- Guides the cables through the hollow elbow drive of a robot's arm, and turns an angle sensor's ring with the forearm.
- Distances run along the axis from the drive's output end.
- 0 to 28 mm: output flange, bore 30.15. The tube turns with it, ±110°.
- 28 to 93 mm: a hollow input shaft, bore 32, which spins at up to 320 rpm round the tube and must not touch it.
- 94 to 99 mm: the magnetic ring, bore 30.15, weighing 15 g. A fixed read head stands 0.5 mm off its rim.
- The cables form a bundle of about 10 mm, which twists as the elbow moves.
- The drive room is dry and closed. 30 a year.

What matters is a smooth, still wall between the twisting cables and a shaft that turns 160 times faster than the joint. Drawn 6061 tube, 30 x 1.5 mm, does this almost as bought: it is sawn, faced to length, and chamfered.

- The 30 mm outside fits both 30.15 bores with a film of retaining compound, and leaves 1 mm all round inside the spinning shaft.
- The 27 mm bore gives a 10 mm bundle ample room to twist.
- At 99 long it starts flush with the output and ends flush with the sensor's ring. The 28 mm bonded in the output hold it; the free end carries only the ring.
- The 0.15 play in the output's bore lets the tube set askew: 0.15 / 28 x 85 is 0.455 mm at the free end, and the ring's own play adds 0.075. That makes 0.53, and the ring would touch its read head. So the tube is centred as it is bonded: three strips of 0.9 mm shim, 3 wide, slide into the 1 mm between tube and shaft, at the ring's end, stay in until the compound has set, and come out before the ring goes on. They keep the free end within 0.22 of the middle; with the ring's 0.075 that is 0.295, and 0.2 of the read head's gap is left.
- Aluminium is not magnetic, so it leaves the ring's field alone.
- Both mouths have a 0.5 chamfer inside, so that no edge rubs the insulation.

CAD program (FreeCAD, mm):

```python
"""Elbow cable tube."""

import FreeCAD as App
import Part
from FreeCAD import Vector

ELBOW_OFFSET = 24  # the elbow's drive sets the forearm out by this, and the tube is that much longer
CABLE_TUBE_WALL = 1.5


def rims(shape, diameter):
    """The circular edges of a turned piece at a diameter."""
    return [e for e in shape.Edges if isinstance(e.Curve, Part.Circle) and abs(e.Curve.Radius - diameter / 2) < 1e-4]


# The outside is 1 mm clear of the input shaft all round; strips of shim in that gap centre the tube until its compound has set
bore, length = 30 - 2 * CABLE_TUBE_WALL, 75 + ELBOW_OFFSET
part = Part.makeCylinder(30 / 2, length).cut(Part.makeCylinder(bore / 2, length))
part = part.makeChamfer(0.3, rims(part, 30))
part = part.makeChamfer(0.5, rims(part, bore))

result = part
Part.show(result)
```
